Design the frame of a small SCARA's outer arm. Datum: elbow axis, at the inner arm's top face; x runs to the tool, z up.

- x = 0: bearing ring Ø41 × 8 from z = 8, a Ø37 × 4 lip seal under it, and a gear unit with Ø41 pilot, O-ring and four M3 on Ø46, seated at z = 20.
- x = 66.5: lift motor, seated at z = 12.5, four M3 on Ø46. Its Ø40 foot and resolver reach 5.7 mm lower. An M4 screw with a Ø7.6 head goes into its shaft from below.
- x = 109: bearing ring Ø41 × 5 from z = 6; gear housing with Ø41 pilot, seated at z = 12.5, four M3 on Ø46.
- Guide upright on z = 20, four M3 from below at x = 30 and 41, y = ±24.5. Its 9 mm wide rail ends at z = 13, at x = 31 to 37.5. The rail's 20 mm wide block dips to z = 15 at x = 33 to 41, and to z = 13 when an overrun squeezes the lift's buffers.
- Elbow stop on the inner arm: Ø10 × 4, at radius 37, to be met at ±142°.
- Front cover: 60 mm wide inside. Rear cover: half round the elbow, 57.4 mm wide inside; it ends at x = 9, within the front cover.

Loads: 190 N up at the lift motor, 8.1 N m on the upright. In an overrun at the top: up to 700 N up at the tool's seat, 14.5 N m on the upright. Yearly need: 400.

Three axes must stay parallel, so their seats are bored in one set-up, in a frame milled from 6061-T6 flat bar. A casting would need the same boring, and 400 a year wouldn't repay its pattern.

The frame is 60 mm wide, 57.4 mm round the elbow, and fills the covers. Its top steps from z = 20 at the elbow, where gear and upright sit, to a deck at 12.5, which leaves a plate 7.5 mm thick round the lift's and the tool's seats. A pocket 22 mm wide goes down to the deck's level and clears the rail's end by 0.5 mm and the guide block by 2.5 mm, of which an overrun leaves 0.5 mm.

The lift's resolver hangs in a Ø40 well 6.2 mm deep, over a 1.3 mm floor. Between well and tool bore a 2 mm web remains. Beside the well, the forward pair of motor screws bends the frame with 95 N × 16.3 mm, about 12 MPa. An overrun at the top is far harder on it: 700 N × 42.5 mm is 29.8 N m, about 227 MPa in the same section, 14 mm wide and 7.5 mm thick. That is only just under the alloy's yield of 240 MPa; the well's floor and the motor bolted across it, left out of this sum, take a part.

A dog under the elbow spans 60° and reaches down to z = 0.7, so it meets the stop's side at 142° either way.

The part in CadQuery (millimetres):

```python
"""Second arm. Origin on the elbow axis at the inner arm's top face, z up; x runs away from the tool, so the brief's x = 109 is -109 here."""

import math
import cadquery as cq

LEAD_IN = 0.3  # chamfer on bores, spigots and shaft ends
PITCH = {2: 0.4, 2.5: 0.45, 3: 0.5, 4: 0.7, 5: 0.8, 6: 0.75, 8: 0.5}
CLEAR = {2: 2.4, 2.5: 2.9, 3: 3.4, 4: 4.5, 5: 5.5}


class Holes:
    def __init__(self, at, d, depth, thread=0, sink=None):
        self.at, self.d, self.depth, self.thread, self.sink = at, d, depth, thread, sink


def polar(radius, angle, x=0):
    return x + radius * math.cos(math.radians(angle)), radius * math.sin(math.radians(angle))


def bolt_circle(diameter, count, first=0, x=0):
    return [polar(diameter / 2, first + 360 * k / count, x) for k in range(count)]


def facing(point, way):
    return cq.Plane(origin=point, normal=way)


def from_above(points, z):
    return [facing((x, y, z), (0, 0, 1)) for x, y in points]


def from_below(points, z):
    return [facing((x, y, z), (0, 0, -1)) for x, y in points]


def from_outside(radius, angles, z):
    return [facing((*polar(radius, a), z), (*polar(1, a), 0)) for a in angles]


def tapped(at, d, depth, through=False):
    return Holes(at, d, depth if through else depth + 3 * PITCH[d], depth)


LINK_2 = 109
BEARING_D = 41
BEARING_Z = 8
SEAL_D = 37
SEAL_Z = 3.5
HOUSING_END, HOUSING_LIP = 20, 32
DRIVE_PCD = 46
ORING_LEAD, ORING_LEAD_ANGLE = 0.8, 30  # the cone that leads an O-ring into its bore opens wider than the ring
DRIVE_BOLTS = bolt_circle(DRIVE_PCD, 4, 45)
HOUSING_TAPS = tapped(from_above(DRIVE_BOLTS, HOUSING_END), 3, 9)
SECTOR_ROOT = 3.2
TOOL_X, SCREW_X = -LINK_2, -66.5
COVER_W = 62
COVER_NOSE_R = 25
COVER_T = 1
COVER_Z = 5
REAR_R = 29.9
REAR_T = 1.2
REAR_LAP = 9
FRAME_R, FRAME_W = REAR_R - REAR_T, COVER_W - 2 * COVER_T
BOSS_Z, DECK_Z, BLOCK_X = 2.5, 12.5, -45  # elbow boss below; deck and elbow block above
DOG_Z, DOG_IN, DOG_OUT, DOG_HALF = 0.7, 31.5, 41, 30  # the elbow's stop dog, met 2 degrees past the range
SKIRT_SCREW_ANGLE = 55
SKIRT_SCREW_Z = 5
COVER_SCREW_X = (-100, -52)
COVER_SCREW_Z = 9
BONDING_X, BONDING_ANGLE, BONDING_Z = -35.5, 63, 14  # each cover is earthed on the far side: a screw of its own and a toothed washer, on a spot masked from the paint
PORTS = [(-88.5, -24.5), (-88.5, 24.5)]  # M3 air outlets in the underside
EARTH_POINT = (-50, -26)
TOOL_BEARING_D = 41
TOOL_BEARING_Z = 6
TOOL_LIP = 38
SIGNAL_T = 5  # a resolver's six lines
MOTOR_W = 42
SPIGOT_D = 40
END_CAP_BOLTS = bolt_circle(45, 2, 32.5)
WELL_Z, WELL_NOTCH_W = 6.3, 5  # the frame's well for the lift's resolver, notched for its leads and the end cap's screws
WELL_NOTCHES = [(0, (MOTOR_W + SIGNAL_T) / 2), *[(-x, y) for x, y in END_CAP_BOLTS]]
WELL_HOLE = Holes(from_below([(SCREW_X, 0)], COVER_Z), 8.5, WELL_Z - COVER_Z)
RAIL_X = -31
GUIDE_W = 20
GUIDE_WAY_W, GUIDE_WAY_R = GUIDE_W + 2, 3.2  # the block dips into the frame
UPRIGHT_BOLTS = [(x, y) for y in (-24.5, 24.5) for x in (-41, -30)]
FRAME_MOTOR_TAPS = tapped(from_above([(x + at, y) for at in (SCREW_X, TOOL_X) for x, y in DRIVE_BOLTS], DECK_Z), 3, DECK_Z - COVER_Z, True)
FRAME_PORT_TAPS = tapped(from_above([*PORTS, EARTH_POINT], DECK_Z), 3, DECK_Z - COVER_Z, True)
FRAME_UPRIGHT_HOLES = Holes(from_below(UPRIGHT_BOLTS, COVER_Z), CLEAR[3], HOUSING_END - COVER_Z, sink=(6.2, 3.3))
FRAME_SKIRT_TAPS = tapped(from_outside(FRAME_R, (-SKIRT_SCREW_ANGLE, SKIRT_SCREW_ANGLE), SKIRT_SCREW_Z), 2.5, 5.5)
FRAME_COVER_TAPS = tapped([facing((x, FRAME_W / 2, COVER_SCREW_Z), (0, 1, 0)) for x in COVER_SCREW_X], 2.5, 6)
FRAME_BONDING_TAPS = tapped([facing((BONDING_X, FRAME_W / 2, BONDING_Z), (0, 1, 0)), *from_outside(FRAME_R, [BONDING_ANGLE], BONDING_Z)], 3, 5.4)

# (radius, z) up the wall of each bore
HOUSING_WALL = [
    (HOUSING_LIP / 2 + LEAD_IN, BOSS_Z),
    (HOUSING_LIP / 2, BOSS_Z + LEAD_IN),
    (HOUSING_LIP / 2, SEAL_Z - LEAD_IN),
    (HOUSING_LIP / 2 + LEAD_IN, SEAL_Z),
    (SEAL_D / 2, SEAL_Z),
    (SEAL_D / 2, BEARING_Z - LEAD_IN),
    (SEAL_D / 2 + LEAD_IN, BEARING_Z),
    (BEARING_D / 2, BEARING_Z),
    (BEARING_D / 2, HOUSING_END - ORING_LEAD),
    (BEARING_D / 2 + ORING_LEAD * math.tan(math.radians(ORING_LEAD_ANGLE)), HOUSING_END),
]
TOOL_WALL = [
    (TOOL_LIP / 2 + LEAD_IN, COVER_Z),
    (TOOL_LIP / 2, COVER_Z + LEAD_IN),
    (TOOL_LIP / 2, TOOL_BEARING_Z),
    (TOOL_BEARING_D / 2, TOOL_BEARING_Z),
    (TOOL_BEARING_D / 2, DECK_Z - LEAD_IN),
    (TOOL_BEARING_D / 2 + LEAD_IN, DECK_Z),
]
WELL_WALL = [
    (SPIGOT_D / 2, WELL_Z),
    (SPIGOT_D / 2, DECK_Z - LEAD_IN),
    (SPIGOT_D / 2 + LEAD_IN, DECK_Z),
]


def bore(wall, x=0):
    """The cutter for a stepped bore on the vertical axis at x."""
    points = [(x, wall[0][1]), *[(x + r, z) for r, z in wall], (x, wall[-1][1])]
    return cq.Workplane("XZ").polyline(points).close().revolve(360, (x, 0), (x, 1))


def drill(body, *patterns):
    """Cuts hole patterns; a thread stands at its major diameter, over its core hole."""
    for holes in patterns:
        cuts = [(holes.d - PITCH[holes.d], holes.depth), (holes.d, holes.thread)] if holes.thread else [(holes.d, holes.depth)]
        for plane in holes.at:
            for d, depth in cuts + [holes.sink] * bool(holes.sink):
                body = body.cut(cq.Workplane(plane).circle(d / 2).extrude(-depth))
    return body


def sector(outer, half, middle, z0, z1):
    return (
        cq.Workplane(origin=(0, 0, z0))
        .moveTo(0, 0)
        .lineTo(*polar(outer, middle - half))
        .threePointArc(polar(outer, middle), polar(outer, middle + half))
        .close()
        .extrude(z1 - z0)
    )


def frame():
    """The frame fills the front cover, and narrows where the rear cover laps in."""
    half, nose, lap = FRAME_W / 2, COVER_NOSE_R - COVER_T, -REAR_LAP - 1
    return (
        cq.Workplane(origin=(0, 0, COVER_Z))
        .moveTo(2 * lap, half)
        .lineTo(TOOL_X - nose, half)
        .lineTo(TOOL_X - nose, -half)
        .lineTo(2 * lap, -half)
        .lineTo(lap, -FRAME_R)
        .lineTo(0, -FRAME_R)
        .threePointArc((FRAME_R, 0), (0, FRAME_R))
        .lineTo(lap, FRAME_R)
        .close()
        .extrude(HOUSING_END - COVER_Z)
        .edges("|Z and <X")
        .fillet(nose)
        .edges("|Z")
        .edges(cq.selectors.BoxSelector((lap - 1, -half, COVER_Z), (lap + 1, half, HOUSING_END)))
        .fillet(10)
    )


def boss():
    """A disc with a stop sector."""
    return (
        cq.Workplane(origin=(0, 0, BOSS_Z))
        .circle(FRAME_R)
        .extrude(COVER_Z - BOSS_Z)
        .union(sector(DOG_OUT, DOG_HALF, 180, BOSS_Z, COVER_Z))
        .edges("|Z")
        .edges(cq.selectors.BoxSelector((-FRAME_R, -FRAME_R, BOSS_Z), (-1, FRAME_R, COVER_Z)))
        .fillet(SECTOR_ROOT)
    )


def dog():
    inside = cq.Workplane(origin=(0, 0, DOG_Z)).circle(DOG_IN).extrude(BOSS_Z - DOG_Z)
    return sector(DOG_OUT, DOG_HALF, 180, DOG_Z, BOSS_Z).cut(inside)


def guide_way():
    x0, x1 = BLOCK_X - GUIDE_WAY_R, RAIL_X + 0.5
    return (
        cq.Workplane(origin=((x0 + x1) / 2, 0, DECK_Z))
        .rect(x1 - x0, GUIDE_WAY_W)
        .extrude(HOUSING_END - DECK_Z)
        .edges("|Z")
        .fillet(GUIDE_WAY_R)
    )


def well_notch(x, y):
    return (
        cq.Workplane(origin=(SCREW_X + 0.85 * x, 0.85 * y, WELL_Z))
        .slot2D(0.3 * math.hypot(x, y) + WELL_NOTCH_W, WELL_NOTCH_W, math.degrees(math.atan2(y, x)))
        .extrude(DECK_Z - WELL_Z)
    )


above_deck = cq.Workplane(origin=(BLOCK_X - LINK_2 / 2, 0, DECK_Z)).rect(LINK_2, COVER_W).extrude(HOUSING_END)

part = (
    frame()
    .cut(above_deck)
    .union(boss())
    .union(dog())
    .cut(bore(HOUSING_WALL))
    .cut(bore(TOOL_WALL, TOOL_X))
    .cut(bore(WELL_WALL, SCREW_X))
)
for x, y in WELL_NOTCHES:
    part = part.cut(well_notch(x, y))
part = part.cut(guide_way())

result = drill(part, HOUSING_TAPS, FRAME_MOTOR_TAPS, FRAME_PORT_TAPS, FRAME_UPRIGHT_HOLES, WELL_HOLE, FRAME_SKIRT_TAPS, FRAME_COVER_TAPS, FRAME_BONDING_TAPS)
```
